A cocked spring pulls upward on a stem with 134 N. A lever, swung by a small servo, must hold the stem and let it go on command; it releases a drone's parachute.

Pivot, stem and servo axis lie on one line, seen from above:
- Pivot: a 3 mm dowel.
- Stem, 10 mm from it: 6 mm across, with a neck 3.5 mm across and 4 mm high.
- Servo axis, 22.75 mm from the pivot: a 4.5 mm crank with a 3 mm sleeve. It swings from 80 degrees on one side of the line to 80 on the other, through the far point. Rated torque 0.3 N m.
- The lever slides in a guide 20 mm wide and 2 mm high, which takes the upward pull.
- It must work even if the grease has gone.
- 120 a year, outdoors.

A keyhole plate answers this: the narrow end sits round the stem's neck, and the wide end lets the whole stem through.

The crank's swing turns the lever 10.7 degrees each way, which moves it 3.7 mm at the stem. So an 8 mm hole and the end of a 4 mm slot lie 3.7 mm apart. Open, the 6 mm stem has 1 mm all round. Shut, about half its shoulder still bears on the plate, about 9 mm², or 15 MPa.

With poor grease, at a friction of 0.25 on each face, the lever needs 2 x 134 N x 0.25 x 10 mm = 0.67 N m. The crank acts at 27 mm when that is hardest, so the servo gives about 0.11 N m. Run dry, at 0.5 on each face, it gives about 0.22 N m plus pivot friction, still inside 0.3.

The plate is 1.5 mm thick for the 2 mm guide, and 15.2 mm wide round the keyhole, which still clears the guide at both ends. A 3.3 mm slot takes the sleeve. Stainless 304 is laser-cut flat and tumbled, since a burr would drag on the stem.

The model, in CadQuery:

```python
"""Latch. A greased lever about the origin: a keyhole holds the stem, and the servo's crank runs in the slot at its end; shut or open, the crank stands near dead centre"""

from math import acos, atan2, cos, degrees, hypot, radians, sin
import cadquery as cq

STEM_NECK = 3.5
MICRO_AT = 11.5
MICRO_SHAFT = 5.5
LATCH_T = 1.5
LATCH_W = 15.2
LATCH_END_R = 4
KEYHOLE_D = 8
LATCH_ARM, CRANK_R, LATCH_SWING = 10, 4.5, 160
LATCH_DOWEL = (3, 12)
LATCH_SLEEVE = 3


def polar(r, angle):
    return r * cos(radians(angle)), r * sin(radians(angle))


CRANK_AXIS = (MICRO_AT, MICRO_SHAFT)
LATCH_CENTRES = LATCH_ARM + hypot(*CRANK_AXIS)
CRANK_END = polar(CRANK_R, LATCH_SWING / 2)
LATCH_TURN = degrees(atan2(CRANK_END[1], LATCH_CENTRES + CRANK_END[0]))  # each way from the line through pivot, stem and servo axis

shut, (near, far) = polar(LATCH_ARM, -LATCH_TURN), (LATCH_CENTRES + CRANK_END[0], LATCH_CENTRES + CRANK_R + 0.3)

# where the straight flanks touch the round ends and the wide middle
mid_r = LATCH_W / 2
rear = degrees(acos((LATCH_END_R - mid_r) / LATCH_ARM))
front = degrees(acos((mid_r - LATCH_END_R) / (far - LATCH_ARM)))
x0, y0 = polar(LATCH_END_R, rear)
x1, y1 = polar(mid_r, rear)
x2, y2 = polar(mid_r, front)
x3, y3 = polar(LATCH_END_R, front)

latch = (
    cq.Workplane("XY")
    .moveTo(x0, y0)
    .lineTo(LATCH_ARM + x1, y1)
    .threePointArc((LATCH_ARM, mid_r), (LATCH_ARM + x2, y2))
    .lineTo(far + x3, y3)
    .threePointArc((far + LATCH_END_R, 0), (far + x3, -y3))
    .lineTo(LATCH_ARM + x2, -y2)
    .threePointArc((LATCH_ARM, -mid_r), (LATCH_ARM + x1, -y1))
    .lineTo(x0, -y0)
    .threePointArc((-LATCH_END_R, 0), (x0, y0))
    .close()
    .extrude(LATCH_T)
    .pushPoints([(0, 0)])
    .circle(LATCH_DOWEL[0] / 2 + 0.1)
    .cutBlind(LATCH_T)
    .pushPoints([(shut[0], 0)])
    .slot2D(2 * abs(shut[1]) + STEM_NECK + 0.5, STEM_NECK + 0.5, 90)
    .cutBlind(LATCH_T)
    .pushPoints([polar(LATCH_ARM, LATCH_TURN)])
    .circle(KEYHOLE_D / 2)
    .cutBlind(LATCH_T)
    .pushPoints([((near + far) / 2, 0)])
    .slot2D(far - near + LATCH_SLEEVE + 0.3, LATCH_SLEEVE + 0.3)
    .cutBlind(LATCH_T)
)

result = latch
```
